Behind a twelve-way cable plug, the loose wires need to be locked in place before the plug gets its visible outer grip, which is moulded over your part afterwards.

Datum: centre of the plug's rear face, y toward the cable. The plug's body is 26.4 mm wide and 9.6 mm high there. Lugs at its rear edge stand out a further 0.8 mm at the sides and 1.2 mm above and below, and the outer grip is moulded over them. The wires come out of twelve open holes, 3.3 mm square, in two rows at 4.2 mm pitch. The taped wires leave it as a flat fan, 24 mm wide and 6 mm thick. Over 13 mm the fan narrows to the cable's jacket, which is 6.2 mm across.

Stay inside the outline of the plug's body so the outer grip keeps its wall, and end within 24.8 mm of the plug, which is 2.3 mm short of the end of the grip's body. Your part must hold the jacket, so that tugs and bends don't reach the crimped contacts. The wires are only 0.9 mm thick and must not be pushed about while it is made. Volume is 40,000 a year.

A plain block does the job: 25.6 mm wide, 7.8 mm high and 24 mm long, moulded directly against the plug's rear face. It stays 0.4 mm inside the plug at the sides and 0.9 mm above and below, so the outer grip keeps its full wall over it.

The first 13 mm encloses the fan of wires. The remaining 11 mm grips the round jacket, so a tug goes into the block. The block only butts against the plug, and TPU bonds poorly to the plug's nylon. It is the outer grip, closed round the block's rear end and over the plug's lugs, that carries the tug past the crimps. Until that is moulded, the cable must not be pulled. Plastic cover is 0.8 mm at the thinnest places, over both the fan and the jacket.

TPU is tough and bends with the cable, and the outer shot can bond to it if it is also TPU. It is injected at low pressure so the thin wires stay where they lie, and the tape keeps plastic out of the fan. It doesn't close the plug: the wire holes reach 0.75 mm above and below the fan, and up to 1.9 mm past its round ends at the four corners, all inside the block's outline, so the shot could run in along the wires to the contacts. Before moulding, these gaps must be closed with UV-curing gel glue, pressed into the mouths of the holes all round the fan. None may stand on the plug's face outside the block's outline, which is only 0.15 mm above and below the holes, because the mould seals there. The two rear corners are rounded to 2 mm.

The part in FreeCAD (millimetres):

```python
"""Inner mould. First shot: it holds the cores and the jacket, and leaves the backshell an even wall; origin in the plug's rear face."""

import FreeCAD as App
import Part
from FreeCAD import Vector

SIGNAL_D = 6.2
CONTACT_PITCH = 4.2
PLUG_WALL = 0.6
SHELL_L = 34
TAIL_L = 14
INNER_W, INNER_H, INNER_L, FAN_L = 25.6, 7.8, 24, 13  # first shot round the fan of cores and the jacket's end


def plug_width(columns):
    return columns * CONTACT_PITCH + 2 * PLUG_WALL


def slot_wire(width, height, y):
    """A slot's outline across the cable, centred on the y axis."""
    r = height / 2
    c = width / 2 - r
    return Part.Wire([
        Part.LineSegment(Vector(-c, y, -r), Vector(c, y, -r)).toShape(),
        Part.Arc(Vector(c, y, -r), Vector(c + r, y, 0), Vector(c, y, r)).toShape(),
        Part.LineSegment(Vector(c, y, r), Vector(-c, y, r)).toShape(),
        Part.Arc(Vector(-c, y, r), Vector(-c - r, y, 0), Vector(-c, y, -r)).toShape(),
    ])


def cable_end():
    """The taped fan of cores behind the encoder plug, and the jacket, which both shots are moulded round; origin in the plug's rear face."""
    fan = Part.makeLoft([
        slot_wire(plug_width(6) - 2.4, SIGNAL_D - 0.2, 0),
        slot_wire(SIGNAL_D - 0.2, SIGNAL_D - 1.2, FAN_L),
    ], True)
    jacket = Part.makeCylinder(SIGNAL_D / 2, SHELL_L + TAIL_L, Vector(0, FAN_L, 0), Vector(0, 1, 0))
    return fan.fuse(jacket)


def inner_outside():
    block = Part.makeBox(INNER_W, INNER_L, INNER_H, Vector(-INNER_W / 2, 0, -INNER_H / 2))
    corners = [e for e in block.Edges
               if abs(e.CenterOfMass.z) < 0.01 and e.CenterOfMass.y > INNER_L - 0.01]
    return block.makeFillet(2, corners)


result = inner_outside().cut(cable_end())
Part.show(result)
```
